We need the front right corner upright of a painted chest of drawers, 2,000 a year. It stands between base and top, 1,090 mm apart, and carries up to 1,100 N down to the foot.

Measure x outward from the face beside the drawers, y forward from the rear face, z up from the underside.
- Six cross rails butt on the x = 0 face. Their ends are 18 high and fill y = 0 to 40, centred at z = 9, 230, 451, 672, 893 and 1081.
- Five slide bearers butt on the rear face at x = 9, 60 high, centred at z = 103, 324, 545, 766 and 987. The thinnest is 18.
- Two side rails, 22 thick and 80 high, butt on the rear face at x = 49, flush with the post's two ends.
- Between them a 6 mm side panel, also at x = 49, enters the post by 9 mm from z = 71 to 1019.
- The foot's M8 bolt comes up at x = 31, y = 26. Its tip normally stops 1 mm below the post, but may stand up to 5 mm higher.

Stay within x = 70. Heated bedroom.

Load hardly matters here: 1,100 N on about 2,200 mm² of wood, taken through the rail joints, is 0.5 MPa. The joints set the section. It is 62 mm wide, which leaves the side rails 2 mm behind the outer face, and 40 mm deep to match the rails.

I choose beech, sawn, routed, bored in a jig and painted. Every rail and bearer gets two 8 mm dowels in holes 16 mm deep: 20 mm apart in the flat cross rails, 32 mm apart in the upright members.

The panel groove is 6.2 mm wide and 10 deep, which leaves 1 mm of room at the panel's edge. It is stopped, from z = 67 to 1023, so its round ends clear the panel's square corners and 11 mm of wood remains before the side rails' dowel holes.

A hole 10 mm across and 5 deep in the underside clears the foot's bolt. Edges are eased to 1.5 mm.

The part in CadQuery (millimetres):

```python
"""Front right post.

Here x = 0 is the post's middle, 31 mm outward of the brief's datum, and forward is -y.
"""

import cadquery as cq

CASE_W = 950
POST_W = 62
FRONT_POST_D = 40
RAIL_T = 18
RAIL_D = 40
EDGE_R = 1.5  # eased edges, which mark the seams of the frame
WIDE_H, SMALL_H = 203, 170  # drawer openings
WIDE_ROWS = 4
WIDE_W = CASE_W - 2 * POST_W
SILL_Z = [RAIL_T + row * (WIDE_H + RAIL_T) for row in range(WIDE_ROWS + 1)]
CASE_H = SILL_Z[-1] + SMALL_H + RAIL_T
RAIL_Z = [z - RAIL_T / 2 for z in SILL_Z + [CASE_H]]
POST_X = (CASE_W - POST_W) / 2
SIDE_RAIL_T, SIDE_RAIL_H, SIDE_SET_BACK = 22, 80, 2
SIDE_X = (CASE_W - SIDE_RAIL_T) / 2 - SIDE_SET_BACK
PANEL_T, PANEL_GROOVE, GROOVE_R = 6, 10, 3
PANEL_GROOVE_L = CASE_H - 2 * (SIDE_RAIL_H - PANEL_GROOVE - GROOVE_R)
FRONT_RAIL_Y = RAIL_D / 2
BEARER_X = (WIDE_W + RAIL_T) / 2
FIT, ROOM = 0.2, 1  # play across a glued joint, and at a panel's edge
TOP_W = 1016
TOP_OVER = (TOP_W - CASE_W) / 2
BALL_D = 94
FOOT_Y = BALL_D / 2 - TOP_OVER  # the balls stand as far out as the top's edges
BOLT_ROOM = 5
NUT_HOLE = 10
BOX_LIFT = 10  # above its sill
SLIDE_UP = SMALL_H / 2 - BOX_LIFT  # the slide's middle, above the drawer box's underside: midway up a small drawer's opening
SLIDE_Z = [z + BOX_LIFT + SLIDE_UP for z in SILL_Z]
DOWEL_D, DOWEL_L, DOWEL_SPREAD, UPRIGHT_SPREAD = 8, 30, 20, 32  # a pair lies closer in a flat rail than in an upright one
DOWEL_DEEP = DOWEL_L / 2 + ROOM
SIDE_DOWEL_Z = 36  # middle of a side rail's pair, from its outer edge


def pair(middle, spread):
    return [middle - spread / 2, middle + spread / 2]


SIDE_JOINT_Z = [SIDE_DOWEL_Z, CASE_H - SIDE_DOWEL_Z]


def holes(plane, points, d, depth):
    """Drills that run from the workplane along its normal."""
    return plane.pushPoints(points).circle(d / 2).extrude(depth)


# The grooved face lies on y = 0 and the post toward -y
side_x = SIDE_X - POST_X
bearer_x = BEARER_X - POST_X
rail_y = FRONT_RAIL_Y - FRONT_POST_D
foot_y = FOOT_Y - FRONT_POST_D

post = (
    cq.Workplane("XY")
    .center(0, -FRONT_POST_D / 2)
    .rect(POST_W, FRONT_POST_D)
    .extrude(CASE_H)
    .edges("|Z")
    .fillet(EDGE_R)
)

panel_groove = (
    cq.Workplane("XZ")
    .center(side_x, CASE_H / 2)
    .rect(PANEL_T + FIT, PANEL_GROOVE_L)
    .extrude(PANEL_GROOVE)
    .edges("|Y")
    .fillet(GROOVE_R)
)

side_points = [(side_x, z) for mid in SIDE_JOINT_Z for z in pair(mid, UPRIGHT_SPREAD)]
bearer_points = [(bearer_x, z) for mid in SLIDE_Z for z in pair(mid, UPRIGHT_SPREAD)]
rail_points = [(y, z) for y in pair(rail_y, DOWEL_SPREAD) for z in RAIL_Z]

result = (
    post.cut(panel_groove)
    .cut(holes(cq.Workplane("XZ"), side_points + bearer_points, DOWEL_D, DOWEL_DEEP))
    .cut(holes(cq.Workplane("YZ", origin=(-POST_W / 2, 0, 0)), rail_points, DOWEL_D, DOWEL_DEEP))
    .cut(holes(cq.Workplane("XY"), [(0, foot_y)], NUT_HOLE, BOLT_ROOM))  # over the foot's bolt
)
```
